This is the body of a two-well bucket for washing (front) and wringing a flat mop. Sizes in mm from the ground at the centre; x right, y back, z up.

- Lid: sits on a rim 212 x 264 (x, y), sides bowed R450, ends R3000, corners R53, top at z 370. Its ears clear the rim by 0.3 and have windows 20 x 5.8 at y ±75, z 358.5. Its keepers bear 8 inside the rim's edge.
- The lid hangs to z 322 at y -90 to -26 and to z 316 at y 12 to 18. Wrung water drops at y -17 to -2 and must reach the front well.
- Handle: 10 mm necks between 14 mm heads, x ±103.7 to ±106.6, z 349, pushed up from below; 150 N.
- Drain plugs: 18 mm bores, 6 long; 2 mm hangs below.
- Front well: 4 litres or more.
- The mop lands with 80 N at y 20 to 35 and -79 to -64.
- 200,000 a year.

At 200,000 a year a deep, watertight body with accurate catches and bores is an injection moulding. PP stands detergent and lets the handle snap in. The walls are 2 mm with 2.5° of taper.

A solid partition with that taper would be far thicker than the walls, so I part the wells with a hollow saddle. Its crest is at z 322, under the lid, and it widens from 12 mm to 38 mm at the floor. The front well holds 5.1 litres.

The walls run on below the floor as feet. That lifts the floor to 16 mm and leaves room for 4 mm sumps, the bores and the plugs. Two ribs under the floor, at x ±45, back it where the mop lands.

The rim's skirt drops on each side as a keyhole lug, outside the wall, so nothing leaks. Its 9.4 mm throat holds a 10 mm neck. Four catches stand out 1.6 mm, sloped above and flat below, and hold the lid by 1.3 mm.

The part in FreeCAD (millimetres):

```python
"""Bucket."""

import FreeCAD as App
import Part
from FreeCAD import Vector
from math import acos, atan2, cos, hypot, pi, radians, sin, sqrt, tan

DRAFT, RIB_DRAFT = 1, 0.6
PLAY = 0.2
RIB = 1.6
HEIGHT, WALL, TAPER = 370, 2, 2.5
RIM_W, RIM_L, RIM_BOW, RIM_R = 212, 264, (450, 3000), 53
RIM_TOP, RIM_EDGE = 8, 3
SKIRT_Z = HEIGHT - 14  # lower edge of the rolled rim
CREST_Z, CREST_W, WELL_R = 322, 12, 12  # hollow saddle between the wells
FLOOR_Z, FLOOR_R, FOOT_T = 16, 2.5, 1.3  # the walls run on below the floor as feet
DRY_DRAIN, WASH_DRAIN = (0, 86), (0, -65)
FLOOR_RIB_X = 45  # ribs that carry the floor where the mop lands
DRY_SUMP_D, WASH_SUMP, SUMP_Z = 36, (27, 34), FLOOR_Z - 4
DRAIN_D, DRAIN_Z = 18, SUMP_Z - 6
END_RIB_W, END_RIB_T, END_RIB_Z = 10, 1.2, 70
PIVOT_Z, LUG_Z, LUG_W, THROAT = HEIGHT - 21, HEIGHT - 33, 44, 9.4  # keyhole lugs for the handle
BARB_Y, BARB_L, BARB, BARB_H = 75, 18, 1.6, 5  # catches for the lid
STUD_D = 10
HEAD_D = 14


def slope(angle):
    return tan(radians(angle))


def side_x(inset, y):
    """The bowed side of the rim, inset, at y."""
    return sqrt((RIM_BOW[0] - inset) ** 2 - y**2) - (RIM_BOW[0] - RIM_W / 2)


def rim_corner(inset):
    """The start, middle and end of the rim's corner arc, from the side to the end."""
    a, b = RIM_BOW[0] - RIM_W / 2, RIM_BOW[1] - RIM_L / 2  # centres of the bows: (-a, 0), (0, -b)
    p, q, d = RIM_BOW[0] - RIM_R, RIM_BOW[1] - RIM_R, hypot(a, b)
    start = acos((d**2 + p**2 - q**2) / (2 * d * p)) - atan2(b, a)
    x, y = p * cos(start) - a, p * sin(start)
    end = atan2(y + b, x)
    r = RIM_R - inset
    return [(x + r * cos(t), y + r * sin(t)) for t in (start, (start + end) / 2, end)]


def arcs(points, z):
    """Arcs end to end; every second point is the middle of an arc."""
    points = [Vector(x, y, z) for x, y in points]
    return [Part.Arc(*points[i:i + 3]).toShape() for i in range(0, len(points) - 2, 2)]


def rim(inset, z):
    """A rounded rectangle whose sides and ends bow outward."""
    (x1, y1), (xm, ym), (x2, y2) = rim_corner(inset)
    side, end = RIM_W / 2 - inset, RIM_L / 2 - inset
    points = [
        (x1, -y1), (side, 0),
        (x1, y1), (xm, ym),
        (x2, y2), (0, end),
        (-x2, y2), (-xm, ym),
        (-x1, y1), (-side, 0),
        (-x1, -y1), (-xm, -ym),
        (-x2, -y2), (0, -end),
        (x2, -y2), (xm, -ym),
        (x1, -y1),
    ]
    return Part.Wire(arcs(points, z))


def loft(first, last):
    return Part.makeLoft([first, last], True, True)


def drafted(inset, z0, z1, angle):
    """The rim's outline, inset, at z0, drawn up or down to z1; it narrows on the way by the angle."""
    return loft(rim(inset, z0), rim(inset + abs(z1 - z0) * slope(angle), z1))


def skirt(inset, z0, z1):
    """The rim's outline, inset, with the skirt's draft."""
    return drafted(inset + (z0 - SKIRT_Z) * slope(DRAFT), z0, z1, DRAFT)


def bar(width, length, x, y, z0, z1, angle):
    """A rectangle round x, y at z0, drawn up or down to z1; it narrows on the way by the angle."""
    height = abs(z1 - z0)
    w, l = width / 2, length / 2
    w2, l2 = w - height * slope(angle), l - height * slope(angle)
    wedge = Part.makeWedge(-w, 0, -l, -l2, -w2, w, height, l, l2, w2)
    turn = App.Rotation(Vector(1, 0, 0), 90 if z1 > z0 else -90)
    wedge.Placement = App.Placement(Vector(x, y, z0), turn)
    return wedge


def crosswise(outline):
    """An outline in the YZ plane, extruded to both sides."""
    return Part.Face(outline).extrude(Vector(2 * RIM_W, 0, 0)).translated(Vector(-RIM_W, 0, 0))


def polygon(points):
    """A closed polygon in the YZ plane."""
    return Part.makePolygon([Vector(0, y, z) for y, z in points + points[:1]])


def level_edges(shape, z):
    """The edges of the flat faces at z."""
    return [e for f in shape.Faces if abs(f.CenterOfMass.z - z) < 1e-3 for e in f.Edges]


def wall_inset(z):
    return RIM_TOP + (HEIGHT - z) * slope(TAPER)


def saddle_width(z):
    return CREST_W + 2 * (CREST_Z - CREST_W / 2 - z) * slope(TAPER)


def wells(grow, bottom):
    """The room for the water, grown into the wall."""
    foot, shoulder = (saddle_width(-1) / 2 - grow, -1), (CREST_W / 2 - grow, CREST_Z - CREST_W / 2)
    crest = shoulder[1] + shoulder[0] * slope(45 - TAPER / 2)
    a, b = Vector(0, *foot), Vector(0, *shoulder)
    c, d = Vector(0, -shoulder[0], shoulder[1]), Vector(0, -foot[0], foot[1])
    saddle = crosswise(Part.Wire([
        Part.LineSegment(a, b).toShape(),
        Part.Arc(b, Vector(0, 0, crest), c).toShape(),
        Part.LineSegment(c, d).toShape(),
        Part.LineSegment(d, a).toShape(),
    ]))

    def beside_saddle(edge):
        c = edge.CenterOfMass
        return abs(c.y) < saddle_width(0) and abs(c.x) > RIM_W / 4 and bottom + 1 < c.z < CREST_Z + 1

    room = drafted(RIM_TOP - grow, HEIGHT, bottom, TAPER).cut(saddle)
    room = room.makeFillet(WELL_R + grow, [e for e in room.Edges if beside_saddle(e)])
    if not grow:
        room = room.makeFillet(FLOOR_R, level_edges(room, bottom))
    return room


def foot_outline(inset, z):
    """The inside of the foot of one well, inset."""
    wall = wall_inset(0) - WALL + FOOT_T + inset
    y = saddle_width(0) / 2 - (WALL - FOOT_T) + inset
    r = WELL_R + WALL - FOOT_T - inset
    (x1, y1), (xm, ym), (x2, y2) = rim_corner(wall)
    # The corner by the saddle runs from x0, y to xs, ys
    x0 = side_x(wall + r, y + r)
    ys = (y + r) * (RIM_BOW[0] - wall) / (RIM_BOW[0] - wall - r)
    xs = side_x(wall, ys)
    t = (atan2(ys - y - r, xs - x0) - pi / 2) / 2
    xc, yc = x0 + r * cos(t), y + r + r * sin(t)
    y_mid = (ys + y1) / 2
    x_mid = side_x(wall, y_mid)
    points = [
        (x0, y), (xc, yc),
        (xs, ys), (x_mid, y_mid),
        (x1, y1), (xm, ym),
        (x2, y2), (0, RIM_L / 2 - wall),
        (-x2, y2), (-xm, ym),
        (-x1, y1), (-x_mid, y_mid),
        (-xs, ys), (-xc, yc),
        (-x0, y),
    ]
    straight = Part.LineSegment(Vector(-x0, y, z), Vector(x0, y, z)).toShape()
    return Part.Wire([straight] + arcs(points, z))


def under_floor():
    """The hollow inside the foot of each well."""
    height = FLOOR_Z - WALL
    hollow = loft(foot_outline(0, 0), foot_outline(height * slope(RIB_DRAFT), height))
    ribs = [bar(RIB, RIM_L, x, 0, FLOOR_Z, -1, RIB_DRAFT) for x in (-FLOOR_RIB_X, FLOOR_RIB_X)]
    return hollow.fuse(hollow.mirror(Vector(0, 0, 0), Vector(0, 1, 0))).cut(ribs)


def sump_outline(grow, z):
    """The rounded rectangle of the wash sump, grown."""
    r = 6 + grow
    corners = []
    for i, (dx, dy) in enumerate([(1, 1), (-1, 1), (-1, -1), (1, -1)]):
        x = WASH_DRAIN[0] + dx * (WASH_SUMP[0] / 2 - 6)
        y = WASH_DRAIN[1] + dy * (WASH_SUMP[1] / 2 - 6)
        angles = [(i + part) * pi / 2 for part in (0, 0.5, 1)]
        corners.append(Part.Arc(*[Vector(x + r * cos(t), y + r * sin(t), z) for t in angles]))
    edges = []
    for i, corner in enumerate(corners):
        edges.append(Part.LineSegment(corners[i - 1].EndPoint, corner.StartPoint).toShape())
        edges.append(corner.toShape())
    return Part.Wire(edges)


def sumps(grow, top):
    """A shallow sump round each drain."""
    depth = top - SUMP_Z + grow
    spread = grow + depth * slope(10)
    dry = Part.makeCone(
        DRY_SUMP_D / 2 + grow, DRY_SUMP_D / 2 + spread, depth, Vector(*DRY_DRAIN, top - depth)
    )
    wash = loft(sump_outline(grow, top - depth), sump_outline(spread, top))
    return dry.fuse(wash)


def make_bucket():
    # Rolled rim; its skirt is carried down as a ribbed keyhole lug on each side
    bucket = skirt(0, SKIRT_Z, HEIGHT)
    bucket = bucket.makeFillet(RIM_EDGE, level_edges(bucket, HEIGHT))
    lug_foot = LUG_W / 2 - (SKIRT_Z - LUG_Z + 1) / slope(68)
    lugs = crosswise(polygon(
        [(-LUG_W / 2, SKIRT_Z), (-lug_foot, LUG_Z - 1), (lug_foot, LUG_Z - 1), (LUG_W / 2, SKIRT_Z)]
    ))
    lugs = lugs.common(Part.Face(rim(0, LUG_Z)).extrude(Vector(0, 0, SKIRT_Z - LUG_Z)))
    bucket = bucket.fuse(lugs).cut(skirt(WALL, LUG_Z - 1, HEIGHT - WALL))
    mouth = THROAT / 2 + 3
    mouth_top = mouth - 9 / slope(70)
    keyhole = Part.makeCylinder(
        STUD_D / 2 + PLAY, 2 * RIM_W, Vector(RIM_W, 0, PIVOT_Z), Vector(-1, 0, 0)
    ).multiFuse([
        Part.makeBox(2 * RIM_W, THROAT, PIVOT_Z - LUG_Z, Vector(-RIM_W, -THROAT / 2, LUG_Z - 1)),
        crosswise(polygon(
            [(-mouth, LUG_Z - 1), (mouth, LUG_Z - 1), (mouth_top, LUG_Z + 8), (-mouth_top, LUG_Z + 8)]
        )),
    ])
    rib_x, rib_y = (RIM_W - RIM_TOP - 1.5) / 2, (HEAD_D + 8) / 2
    ribs = [
        bar(RIM_TOP - 1.5, 1.5, x, y, HEIGHT - 1, PIVOT_Z - 2, RIB_DRAFT)
        for x in (-rib_x, rib_x)
        for y in (-rib_y, rib_y)
    ]
    bucket = bucket.cut(keyhole).multiFuse(ribs)

    # Barbs for the lid
    barb_outside = drafted(-BARB, SKIRT_Z, SKIRT_Z + BARB_H, 19)
    barb_inside = Part.Face(rim(WALL / 2, SKIRT_Z)).extrude(Vector(0, 0, BARB_H))
    for y in (-BARB_Y, BARB_Y):
        barbs = bar(RIM_W, BARB_L, 0, y, SKIRT_Z, SKIRT_Z + BARB_H, 19)
        bucket = bucket.fuse(barbs.common(barb_outside).cut(barb_inside))

    # Wells, feet and drains
    bucket = bucket.fuse(wells(WALL, 0)).cut(under_floor()).fuse(sumps(WALL, FLOOR_Z - 1))
    for x, y in (DRY_DRAIN, WASH_DRAIN):
        spout = Part.makeCone(
            DRAIN_D / 2 + WALL, DRAIN_D / 2 + WALL + 0.2, SUMP_Z - DRAIN_Z, Vector(x, y, DRAIN_Z)
        )
        bore = Part.makeCylinder(DRAIN_D / 2, 2 * FLOOR_Z, Vector(x, y, DRAIN_Z - FLOOR_Z))
        bucket = bucket.fuse(spout).cut(bore)
    bucket = bucket.cut(wells(0, FLOOR_Z)).cut(sumps(0, FLOOR_Z + 1))

    # A low rib at the foot of each end wall
    lining = drafted(RIM_TOP - 1, HEIGHT, 0, TAPER).cut(drafted(RIM_TOP + END_RIB_T, HEIGHT, 0, TAPER))
    end_ribs = bar(END_RIB_W, RIM_L, 0, 0, FLOOR_Z - 1, END_RIB_Z, DRAFT).common(lining)
    bucket = bucket.fuse(end_ribs).removeSplitter()
    top = max(bucket.Faces, key=lambda f: f.CenterOfMass.z)
    lip = min(top.Wires, key=lambda w: w.Length)
    return bucket.makeFillet(1, lip.Edges)


result = make_bucket()
Part.show(result)
```
